- Fixes a gripper's motor to its frame and lets the belt be tensioned by 1 mm each way.
- Datum: motor axis, with y across and z toward the belt's other pulley; mm.
- Motor: NEMA 17 face, 42 square, 22 mm pilot 2 high, M3 on a 31 square. It weighs 500 g and passes through an opening in the frame.
- Frame: M3 threads at y ±15.5, z −25.5 and 27, in the floor of a pocket 43 wide that starts at z −31.8.
- A bearing cap on the same floor reaches down to z 23.8 at y 0. It is a 31 mm disc centred at z 44.2, with an ear below.
- The motor pulley begins 4 above that floor.
- Loads: 0.42 N m and a belt pull of 42 N. Indoors.
- 1,500 a year.

The pulley leaves 4 mm above the pocket floor, so the plate has to be thin and stiff. I use 3 mm mild steel, which leaves 1 mm of air. All its features are through-cuts, so one laser pass makes it, followed by tumbling and zinc.

It is 42 mm wide and 62.5 high. Even with the motor at its lowest it keeps about 0.3 mm from the pocket's wall, and its 3.5 mm corners stay out of the pocket's own radii.

A 22.2 mm hole centres the motor on its pilot, and four 3.4 mm holes take its screws. The four frame screws go through slots with 2 mm of travel, which gives the 1 mm each way.

The upper edge has a saddle 20 mm wide, cut down to z 22. With the motor fully raised, its floor is still 0.8 mm below the ear of the bearing cap.

The part in CadQuery (millimetres):

```python
"""Motor plate, drawn flat: x is the brief's y, y is its z, and z = 0 lies on the pocket's floor."""

import cadquery as cq

CLEAR = {2: 2.4, 2.5: 2.9, 3: 3.4, 4: 4.5}  # ISO 273 clearance holes
POCKET_R = 3.5
MOTOR_W = 42
MOTOR_HOLES = 31
PILOT_D = 22
MOTOR_PLATE_T, MOTOR_PLATE_LOW, MOTOR_PLATE_HIGH = 3, -30.5, 32  # from the motor's axis
SADDLE_W, SADDLE_LOW = 20, 22  # clears the bearing cap
TENSION, TENSION_Y = 2, 15.5  # the slots let the motor move 1 each way
TENSION_SCREWS = [(s * TENSION_Y, z) for s in (-1, 1) for z in (-25.5, 27)]

saddle = cq.Workplane("XY", origin=(0, SADDLE_LOW, 0)).box(
    SADDLE_W, MOTOR_W, MOTOR_PLATE_T, centered=(True, False, False)
)

plate = (
    cq.Workplane("XY", origin=(0, MOTOR_PLATE_LOW, 0))
    .box(MOTOR_W, MOTOR_PLATE_HIGH - MOTOR_PLATE_LOW, MOTOR_PLATE_T, centered=(True, False, False))
    .cut(saddle)
    .edges("|Z")
    .fillet(POCKET_R)
    .faces(">Z")
    .workplane(origin=(0, 0, 0))
    .hole(PILOT_D + 0.2)
    .rarray(MOTOR_HOLES, MOTOR_HOLES, 2, 2)
    .hole(CLEAR[3])
    .pushPoints(TENSION_SCREWS)
    .slot2D(TENSION + CLEAR[3], CLEAR[3], 90)
    .cutThruAll()
)

result = plate
```
